Customers bolt their robot's upper body to our base, and this part passes that load to three posts. Datum is the base's centre, y to the rear.

- Posts: M8 screws from above, on a 127 mm radius at the front and at 30 degrees behind left and right.
- Payload: four threaded bosses with 12 mm studs at (±100, ±100). Each may press with 170 N, three times that in shocks.
- Round cover over it, 494 mm inside: six M4 screws from above at 232 mm radius, every 60 degrees from the x axis.
- Plugs below need a 104 x 86 mm opening centred at (0, 17); its lid has M4 screws at (±59, 17).
- Camera looking up at (0, -205), 14 mm lens, M3 screws 20 mm to each side.
- Hanging brackets: M4 at (±10, 216) and (±40, -45).
- M3 cable saddles at (-100, 0) and (-100, 130).

200 a year, indoors.

Everything here meets a flat face, so a flat plate does it: a 484 mm disc of 6061-T6, laser-cut and tapped. It clears the cover by 5 mm all round, which lets the cover drop over it.

The front bosses set the thickness. They stand 100 mm to either side of the single front post. With shocks each brings 510 N, so 51 N m at the middle. Between the front edge and the plug opening there are 216 mm of plate, less the holes for post and camera. At 6 mm that leaves about 1,150 mm³, and the stress is 44 MPa. 6061-T6 yields above 240 MPa.

Six millimetres also give the M4 screws of cover and lid enough thread, so they need no nuts. Posts, brackets and bosses get clearance holes of 9, 4.5 and 12.5 mm, since their threads are in the mating parts or in nuts below. The plug opening has 8 mm corners to keep stress down.

The part in build123d (millimetres):

```python
"""Deck plate."""

import math
from build123d import *

def polar(radius, angle):
    return radius * math.cos(math.radians(angle)), radius * math.sin(math.radians(angle))


def four(x, y, about=(0, 0)):
    return [(about[0] + i * x, about[1] + j * y) for i in (1, -1) for j in (1, -1)]


def two(x, about=(0, 0)):
    return [(about[0] + i * x, about[1]) for i in (1, -1)]


SIDES = (1, -1)  # left, right
CLEAR = {3: 3.4, 4: 4.5, 5: 5.5, 6: 6.6, 8: 9}  # ISO 273 clearance holes
LUG_R = 232
LUG_ANGLES = range(0, 360, 60)
LUG_HOLES = [polar(LUG_R, a) for a in LUG_ANGLES]
DISC_D = 484
DECK_PLATE_T = 6
CORNER_R = 8
POST_R = 127
CABLE_POST_AT = (0, -POST_R)
POSTS_AT = [polar(POST_R, a) for a in (30, 150)]
BOSS_THREAD = 12
PAYLOAD_HOLES = four(100, 100)  # for the bosses' studs, on a 200 square
STOP_HOLES = two(10, (0, 216))
SOCKET_BRACKET_HOLES = two(40, (0, -45))
PLUG_WAY, PLUG_WAY_AT = (104, 86), (0, 17)  # the payload's plugs lie below this opening
PLUG_LID_HOLES = two(59, PLUG_WAY_AT)
DECK_SADDLES_AT = [(-100, 0), (-100, 130)]
CAMERA, CAMERA_AT, LENS_D = (30, 30, 26), (0, -205), 14  # looks at the ceiling


def shifted(points, by):
    return [(x + by[0], y + by[1]) for x, y in points]


def ears(size, at=(0, 0), angle=0):
    return shifted([polar(s * (size[0] / 2 + 5), angle) for s in SIDES], at)


def holes(points, d):
    """Round holes in the open sketch."""
    with Locations(*points):
        Circle(d / 2, mode=Mode.SUBTRACT)


with BuildPart() as plate:
    with BuildSketch():
        Circle(DISC_D / 2)
        holes([CABLE_POST_AT, *POSTS_AT], CLEAR[8])
        with Locations(PLUG_WAY_AT):
            RectangleRounded(*PLUG_WAY, CORNER_R, mode=Mode.SUBTRACT)
        holes([CAMERA_AT], LENS_D + 1)
        holes(STOP_HOLES + SOCKET_BRACKET_HOLES, CLEAR[4])
        holes(LUG_HOLES + PLUG_LID_HOLES, 4)  # tapped
        holes(PAYLOAD_HOLES, BOSS_THREAD + 0.5)
        holes(ears(CAMERA, CAMERA_AT) + DECK_SADDLES_AT, 3)  # tapped
    extrude(amount=DECK_PLATE_T)

result = plate.part
```
